A force-feedback instrument swings about two crossed axes. This part links them. Datum: their crossing; pitch axis across, yaw axis forward; mm.
- Pitch: two flanged bearings, 10 x 22 x 6, flange 25 x 1.5, flanges inward on faces 35 apart. The instrument hangs between them.
- A gear sector, 4.76 thick with a 25 bore, sits on the outside of one leg, left or right depending on the port. Two M4 screws hold it at 22 and 40 forward, a 4 mm dowel at 31.
- Yaw: a second sector with an 18 bore seats 67 forward, with two M3 screws at ±14 across and a 4 mm dowel 6 down and 19 to the right, as seen from in front.
- A 10 mm shoulder screw with M8 thread is the yaw axle. Its shoulder is 50 long; the yaw bearings, their bracket and a shim take 40.5 of that. The bearing's inner ring, 13.9 outside, meets the part 75.5 forward.
- From 35 forward stay below 14 above the axis; the instrument's head passes there.
- A hand's push gives 19.5 N m at either stop.
- 300 a year.

The two axes must cross squarely, or the instrument's position is reckoned wrong, and each sector must stand square to its own axis, or its gears bind. So the yoke is one piece, milled from 6061, and both bearing seats are reamed in line while the block is still solid. The gap is cut last.

The legs are 6 mm thick and 22 mm high, joined by a 14 mm bridge. The yaw stop is the harder case: the bearings, 38 mm apart, push one leg up and the other down with 19,500 / 38 = 513 N. At the bridge that gives 513 x 53 / 484 = 56 MPa, a fifth of yield. Ahead of the bearings the top stays 11 mm above the axis, under the instrument's head.

Both legs have the spigot, threads and dowel hole for the pitch sector, so one part serves both ports.

In front, a stepped nose centres the yaw sector and then meets only the bearing's inner ring. The axle's 10 mm shoulder sits 9.5 mm deep in the nose, so the shoulder takes the bending and the M8 thread only pulls. Anodising follows, with the reamed holes plugged: a 10 µm layer would close them by another 0.01 mm and double the grip on bearings and dowels.

The model, in build123d:

```python
"""Yoke. Both legs take the pitch sector, so one yoke serves the left and the right port.
Forward is -Y and up is +Z; right is +X, as seen from in front."""

from build123d import *

UP = (Align.CENTER, Align.CENTER, Align.MIN)
DOWN = (Align.CENTER, Align.CENTER, Align.MAX)
SIDES = (-1, 1)  # left, right
PITCH = {2: 0.4, 2.5: 0.45, 3: 0.5, 4: 0.7, 5: 0.8, 6: 1, 8: 1.25, 10: 1.5}  # ISO 261, coarse
LEAD_IN = 0.3
SECTOR_BORE = 18
SECTOR_SCREW_R, SECTOR_DOWEL_AT, SECTOR_DOWEL = 14, (6, 19), 4  # the dowel takes the torque of a push against the buffer
PITCH_BORE = 25
ARM_SCREW_Y = (-22, -40)
ARM_DOWEL_Y = -31
F6900 = (10, 22, 25, 13.9)
BEARING_FLANGE = 1.5
BEARING_GRIP, DOWEL_GRIP = 0.01, 0.01  # seats are reamed this much under: N7, for dowels m6
YOKE_IN, YOKE_OUT, YOKE_H, YOKE_EAR = 17.5, 23.5, 22, 17
BRIDGE_Y, SPIGOT_H, YOKE_NOSE, NOSE_LAND = (-53, -67), 4, -75.5, 2
BRACKET_T = 37
AXLE_D, AXLE_L, AXLE_SHIM = 10, 50, 0.5  # the shim is chosen at fitting, to take out the end play
AXLE_SEAT = AXLE_L - AXLE_SHIM - BRACKET_T - 2 * BEARING_FLANGE


def facing(origin, z, x=None):
    """A place whose Z points along z."""
    return Plane(origin=origin, z_dir=z, x_dir=x).location


def bore(d, depth):
    Cylinder(d / 2, depth, align=DOWN, mode=Mode.SUBTRACT)


def seat(d, depth, through=False):
    """A fitting bore with its lead-in, at both ends if it goes through."""
    bore(d, depth)
    Cone(d / 2, d / 2 + LEAD_IN, LEAD_IN, align=DOWN, mode=Mode.SUBTRACT)
    if through:
        with Locations((0, 0, -depth)):
            Cone(d / 2 + LEAD_IN, d / 2, LEAD_IN, align=UP, mode=Mode.SUBTRACT)


def reamed(d, depth):
    """A blind dowel hole, with its pilot a little deeper."""
    bore(d, depth)
    bore(d - 0.2, depth + 0.6)


def tapped(d, depth):
    """A blind thread, with its core hole three pitches deeper."""
    bore(d, depth)
    bore(d - PITCH[d], depth + 3 * PITCH[d])


def sector_screws():
    return [(0, s * SECTOR_SCREW_R) for s in SIDES]


def on_leg(side):
    """Outside of a leg of the yoke, which takes the pitch sector: Z outward, X along the leg."""
    return facing((side * YOKE_OUT, 0, 0), (side, 0, 0), (0, 1, 0))


ON_BRIDGE = facing((0, BRIDGE_Y[1], 0), (0, -1, 0), (0, 0, -1))  # seat of the yaw sector


def yoke_gap():
    with BuildSketch() as gap:
        with Locations((0, BRIDGE_Y[0])):
            RectangleRounded(2 * YOKE_IN, 100, 7, align=(Align.CENTER, Align.MIN))
    return gap.sketch


with BuildPart() as yoke:
    with BuildSketch(Plane.YZ) as side:
        with Locations((BRIDGE_Y[1] / 2, 0)):
            Rectangle(-BRIDGE_Y[1], YOKE_H)
        Circle(YOKE_EAR)
        fillet(side.vertices().filter_by(lambda v: -YOKE_EAR < v.X < -1), 8)
    extrude(amount=YOKE_OUT, both=True)
    extrude(yoke_gap(), amount=YOKE_EAR, both=True, mode=Mode.SUBTRACT)
    for s in SIDES:
        with Locations(on_leg(s)):
            Cylinder(PITCH_BORE / 2 - 0.02, SPIGOT_H, align=UP)
            with Locations(*[(y, 0) for y in ARM_SCREW_Y]):
                bore(4, YOKE_OUT - YOKE_IN)  # M4
            with Locations((ARM_DOWEL_Y, 0)):
                bore(SECTOR_DOWEL - DOWEL_GRIP, YOKE_OUT - YOKE_IN)
            Cylinder((F6900[1] - BEARING_GRIP) / 2, 2 * (YOKE_OUT - YOKE_IN), mode=Mode.SUBTRACT)
    with Locations(ON_BRIDGE):
        Cylinder(SECTOR_BORE / 2 - 0.02, BRIDGE_Y[1] - YOKE_NOSE - NOSE_LAND, align=UP)
        Cylinder(F6900[3] / 2 - 0.1, BRIDGE_Y[1] - YOKE_NOSE, align=UP)
        with Locations(*sector_screws()):
            tapped(3, 7)
        with Locations(SECTOR_DOWEL_AT):
            reamed(SECTOR_DOWEL - DOWEL_GRIP, 6)
    with Locations(facing((0, YOKE_NOSE, 0), (0, -1, 0))):
        seat(AXLE_D, AXLE_SEAT)  # the axle's shoulder takes the bending
        bore(8, BRIDGE_Y[0] - YOKE_NOSE)  # M8

result = yoke.part
```
